The rear door of a patrol van is 1,170 mm high and locks with a turning cam, which needs something fixed to the left wall to hook behind; the same part limits how far the door can be pushed in and carries the switch that proves it locked. With the wall's flat aluminium inner skin and the shut door's inner face as datums, the door's edge is 37 mm from the wall, the cam at mid-height is 20 mm wide with its tip 27 mm from the wall and its rear face 5.2 mm ahead of the door, and the door needs 2 mm of free play before it is stopped. The switch sits ahead of the part on two M4 threads 40 mm apart vertically, 14 mm from the wall at mid-height; a thief's pull puts 300 N on the cam, and 100 are needed yearly.

The gap leaves 5.2 − 2 = 3.2 mm for whatever the cam hooks behind, so a 3 mm leg fits with 0.2 mm to spare. The wall needs a second face to bond to. An equal-thickness angle gives both, and 6063-T6 bonds well to the aluminium skin.

The projecting leg is 50 mm wide. It overlaps the door's edge by 13 mm and the cam by 23 mm. A 300 N pull acts about 35 mm from the root; spread over 80 mm of length, the bending stress is 10,700 / (80 × 3² / 6) = 89 MPa.

The other leg lies 30 mm along the wall, pointing away from the door. With 1,000 mm of length it offers 300 cm² of adhesive, so no screw pierces the panel.

Two 4.5 mm holes take the switch's screws. They lie 14 mm from the wall, outside the door's edge, so the screw heads may stand higher than the 2 mm gap.

The model, in CadQuery:

```python
"""Door stop. x = 0 is the wall's inner skin, y = 0 the part's rear face, 2 ahead of the shut door's inner face, and z = 0 mid-height.
+x points away from the wall and +y away from the door: the part is fitted turned half round, so AFT and LEFT here point forward and right in the van."""

import cadquery as cq

DOOR_STOP = (50, 30, 3)
CLEAR = {3: 3.4, 4: 4.5, 5: 5.5, 6: 6.6, 8: 9, 10: 11, 12: 12.5}

SWITCH_SEAT = (14, DOOR_STOP[2], 0)
SWITCH_FEET = [(0, -20), (0, 20)]


def make_door_stop():
    wide, high, t = DOOR_STOP
    return (
        cq.Workplane("XY")
        .workplane(offset=-500)
        .polyline([(0, 0), (wide, 0), (wide, t), (t, t), (t, high), (0, high)])
        .close()
        .extrude(1000)
        .faces("<Y")
        .workplane(origin=SWITCH_SEAT)
        .pushPoints(SWITCH_FEET)
        .hole(CLEAR[4], t)
    )


result = make_door_stop()
```
